A drone's rotor has two blades, each swinging on an M8 bolt. This part ties the outer ends of the two bolts together. Datum: the plane that it seats on, square to the rotor axis.

- Bolts: 40 mm either side of the axis.
- It seats on a 12 mm steel bush round each bolt and on a hub ring, 33 mm inside and 40 outside, round the axis.
- A plastic washer, 28 mm across, lies under it at each bolt and must be backed.
- A fixed 18 mm tube runs through the axis and must never be touched.
- A fixed housing, 34 mm across, begins 17 mm beyond the datum plane.
- At 2,070 rpm each blade pulls outward with 3.9 kN, half of it at this end of its bolt. The load comes and goes with every flight.
- Pesticide, grit and washing.
- 80,000 a year.

About 2 kN pulls at each end, over and over, so I choose a forging in 6061-T6: sound metal, light, and cheap to repeat at 80,000 a year.

The plate is 108 mm long and 6 mm thick. Its ends are 26 mm wide, which backs nearly all of the 28 mm washers. The weakest section is at a bolt hole: 18 x 6 mm is left beside the 8.2 mm bore, so 2 kN gives about 19 MPa.

Toward the middle it widens to 52 mm and rises to a low dome, 11 mm high in all. A 22 mm bore there clears the fixed tube by 2 mm all round. The wider middle makes up for the metal that the bore removes. The dome stays 6 mm short of the fixed housing.

The underside is faced after forging, so that it lies flat on both bushes and the hub ring. The holes are then drilled in a jig and the piece is painted.

CAD program (OpenSCAD, mm):

```openscad
// Bored blade clamp. z runs along the rotor axis; the plane that it seats on, the brief's datum, is z = 133, and the dome rises toward +z.

$fn = 96;
eps = 0.01;

BLADE_PIVOT = 40;
CLAMP_Z = 133;
CLAMP_THICK = 6;
CLAMP_BORE = 22;
BLADE_BOLT = 8.2;
DRAFT = 5;
EDGE = 2;

// Corners (x, y, radius), counterclockwise.
waist = [[BLADE_PIVOT + 14, 13, 12], [24, 14, 14], [13, 26, 18]];
quarter = concat(waist, [for (i = [2:-1:0]) [-waist[i][0], waist[i][1], waist[i][2]]]);
plate = concat(quarter, [for (i = [5:-1:0]) [quarter[i][0], -quarter[i][1], quarter[i][2]]]);

// The direction that an edge from a to b faces, outward.
function facing(a, b) = atan2(a[0] - b[0], b[1] - a[1]);

// The points of one corner's arc, moved inward by inset.
function arc(before, corner, after, inset) =
    let (
        p = [corner[0], corner[1]],
        r = corner[2],
        first = facing(before, corner),
        turn = (facing(corner, after) - first + 540) % 360 - 180,
        bend = sign(turn) * r,
        middle = first + turn / 2,
        centre = p - bend / cos(turn / 2) * [cos(middle), sin(middle)],
        steps = ceil(abs(turn) * $fn / 360)
    )
    r == 0 ? [p] : [
        for (k = [0:steps])
            let (a = first + turn * k / steps)
            centre + (bend - inset) * [cos(a), sin(a)]
    ];

// An outline through corners (x, y, radius).
function outline(corners, inset = 0) =
    let (n = len(corners))
    [for (i = [0:n - 1])
        each arc(corners[(i + n - 1) % n], corners[i], corners[(i + 1) % n], inset)];

// A solid through an outline's insets, given as levels (inset, z) from the bottom up.
module skin(corners, levels) {
    n = len(outline(corners));
    top = len(levels) - 1;
    points = [for (l = levels) for (p = outline(corners, l[0])) [p[0], p[1], l[1]]];
    sides = [
        for (k = [0:top - 1], i = [0:n - 1])
            let (a = k * n + i, b = k * n + (i + 1) % n)
            each [[a, a + n, b + n], [a, b + n, b]]
    ];
    polyhedron(
        points = points,
        faces = concat(
            [[for (i = [0:n - 1]) i]],
            sides,
            [[for (i = [n - 1:-1:0]) top * n + i]]
        ),
        convexity = 6
    );
}

// A profile (radius, z, fillet) revolved about z.
module turned(profile) {
    rotate_extrude() polygon(outline(profile));
}

// The drafted plate, with its top edge rounded.
module drafted_plate() {
    round_z = CLAMP_Z + CLAMP_THICK - EDGE;
    round_inset = (round_z - CLAMP_Z + 1) * tan(DRAFT) + EDGE / cos(DRAFT);
    steps = 12;
    skin(plate, concat(
        [[tan(DRAFT), CLAMP_Z]],
        [for (k = [0:steps])
            let (a = DRAFT + (90 - DRAFT) * k / steps)
            [round_inset - EDGE * cos(a), round_z + EDGE * sin(a)]]
    ));
}

module clamp_holes() {
    for (x = [-BLADE_PIVOT, BLADE_PIVOT])
        translate([x, 0, CLAMP_Z - eps])
            cylinder(d = BLADE_BOLT, h = CLAMP_THICK + 2 * eps);
    translate([0, 0, CLAMP_Z - eps])
        cylinder(d = CLAMP_BORE, h = 11 + 2 * eps);
}

difference() {
    union() {
        drafted_plate();
        turned([[0, CLAMP_Z + 2, 0], [20, CLAMP_Z + 2, 0], [18, CLAMP_Z + 11, 2], [0, CLAMP_Z + 11, 0]]);
    }
    turned([[0, CLAMP_Z - 1, 0], [15, CLAMP_Z - 1, 0], [13, CLAMP_Z + 6, 3], [0, CLAMP_Z + 6, 0]]);
    clamp_holes();
}
```
